A current transformer measures one phase of a 12 kV breaker and also powers its overcurrent trip. Design its magnetic core.

- Ratio 600/5 A at 50 Hz. The phase conductor passes once through the middle; the secondary has 120 turns.
- At 5 A the secondary must drive 12 V round the trip circuit. At twice that voltage the core must still be clear of saturation.
- The finished transformer is cast in resin, with a 76 mm bore, 160 mm outside diameter and 44 mm width. Winding and resin together take 8 mm on every face of the core.
- The winding is laid directly round the core.
- Two per breaker, 2,400 a year.

Taking 8 mm off every face of the casting leaves a ring of 92 mm bore, 144 mm outside and 28 mm wide. I use all of it: 26 x 28 mm, or 728 mm² of section. The strip's coating and the gaps between its turns take about 5% of that, which leaves 692 mm² of steel.

Flux follows from the voltage: B = 12 / (4.44 x 50 x 120 x 692e-6) = 0.65 T. At 24 V it is 1.30 T, and grain-oriented steel saturates only near 1.8 T or above.

The core is wound from 0.27 mm strip like a clock spring, and its end is welded. It is then annealed at about 800 °C, because the bending strains the steel and spoils its permeability. The flux then runs along the strip's grain all the way round and crosses no gap, which keeps the magnetising current, and so the error, small. Stacked rings would be cut across the grain over half their turn and waste the middle of each sheet. A wound ring needs no tool of its own but a mandrel.

Left square, its edges would be too sharp for a winding that is pulled tight over them: they could cut the wire's enamel and short turns, and the trip would then get too little current. So all four edges are ground to a 0.5 mm radius before annealing, which takes only 0.2 mm² off the section, and 0.5 mm of polyester tape is wrapped round the whole core before winding. The tape comes out of the winding's 3 mm; 120 turns of 1.8 mm wire still lie in one layer round the bore.

The part in CadQuery (millimetres):

```python
"""Phase CT core."""

import cadquery as cq

CT_WIDE = 44
CT_BORE = 76
PHASE_CT_D = 160
CT_RESIN = 5
CT_COPPER = 3  # the winding, and 0.5 of tape under it
CORE_EDGE = 0.5  # radius that spares the wire's enamel

outside = PHASE_CT_D
inset = CT_RESIN + CT_COPPER
near, far, half = CT_BORE / 2 + inset, outside / 2 - inset, CT_WIDE / 2 - inset

result = (
    cq.Workplane("XY")
    .circle(far)
    .circle(near)
    .extrude(half, both=True)
    .edges("%CIRCLE")
    .fillet(CORE_EDGE)
)
```
